A robot's wrist swings in a fork. A reducer in one cheek drives and locates it; your part supports the other side and lets a drive shaft through. z runs along the bend axis, outward from the fork's middle.

- Wrist body: face at z = 35, bore 30 mm, six M3 threads on a 37 mm circle.
- Cheek: lip seal 45 × 55 × 4 at z = 36 to 40, ball bearing 45 × 58 × 7 at z = 40 to 47. Both are already in place when your part goes in from outside.
- Drive shaft: two bearings 10 × 22 × 6, at z = 22 to 28 and 42 to 48, with a 12.5 mm collar between them. A pulley turns just beyond z = 48; its belt runs off sideways from z = 50.6 outward.

The wrist turns ±145°. In hard roll movements 34 N m crosses the fork, whose supports lie 87 mm apart; with the weight that makes about 450 N here. There is grease inside; liquid gasket closes the joint between your part and the wrist's face. 200 a year.

Everything here is round and concentric, so it is a turned sleeve, with the bearing seats and the seal's track ground. I choose 42CrMo4 because the walls are thin and a lip runs on the surface.

A 29.98 mm spigot centres it in the wrist, and six M3 screws hold its flange. Their heads are sunk 3.5 mm to clear the belt, which leaves only 1 mm of wall under part of the bearing ring. At 450 N I accept that.

The reducer already locates the wrist, so this side must not fight it. The journal is 44.98 mm, slides into the bearing and is bonded there. A taper from 43 mm opens the seal's lip as the part goes in.

Inside, two 22.02 mm seats take the shaft's bearings. The inner one stands against a shoulder and is bonded; the outer one has 0.5 mm behind it and floats, so heat can't clamp the shaft. The part stays bare.

The part in FreeCAD (millimetres):

```python
"""Trunnion."""

import math
import FreeCAD as App
import Part
from FreeCAD import Vector


def polar(r, angle):
    return r * math.cos(math.radians(angle)), r * math.sin(math.radians(angle))


def ring_of(pcd, count, start=0):
    return [polar(pcd / 2, start + 360 * k / count) for k in range(count)]


def turned(profile):
    """A profile of (radius, level) revolved about the Z axis."""
    corners = [Vector(r, 0, z) for r, z in profile]
    face = Part.Face(Part.makePolygon([*corners, corners[0]]))
    return face.revolve(Vector(0, 0, 0), Vector(0, 0, 1), 360)


def drilled(level, points, d, depth):
    return [Part.makeCylinder(d / 2, depth, Vector(x, y, level - depth)) for x, y in points]


def sunk(level, points, d, depth):
    """Counterbores and spot faces."""
    return drilled(level, points, d, depth)


FORK_GAP = 36
BARREL_HALF = FORK_GAP - 1
TRUNNION_TAPS = ring_of(37, 6, 30)
PULLEY_Y = 48
SHAFT_SEAT = 22.02
TRUNNION_JOURNAL = 44.98
SHAFT_COLLAR = (12.5, 28, 42)
TRUNNION_TAPER = (43, 2.5)  # small end and length: it opens the wrist seal's lip as the trunnion goes in
TRUNNION = [(11.3, 22), (14.5, 22), (14.99, 22.5), (14.99, BARREL_HALF), (TRUNNION_TAPER[0] / 2, BARREL_HALF), (TRUNNION_JOURNAL / 2, BARREL_HALF + TRUNNION_TAPER[1]),
            (TRUNNION_JOURNAL / 2, PULLEY_Y), (11.3, PULLEY_Y), (SHAFT_SEAT / 2, 47.7),
            (SHAFT_SEAT / 2, SHAFT_COLLAR[2] - 0.5), (9.5, SHAFT_COLLAR[2] - 0.5), (9.5, SHAFT_COLLAR[1]), (SHAFT_SEAT / 2, SHAFT_COLLAR[1]), (SHAFT_SEAT / 2, 22.3)]
TRUNNION_CUTS = sunk(PULLEY_Y, TRUNNION_TAPS, 6, 3.5) + drilled(PULLEY_Y - 3.5, TRUNNION_TAPS, 3.4, 9.5)

result = turned(TRUNNION).cut(TRUNNION_CUTS)
Part.show(result)
```
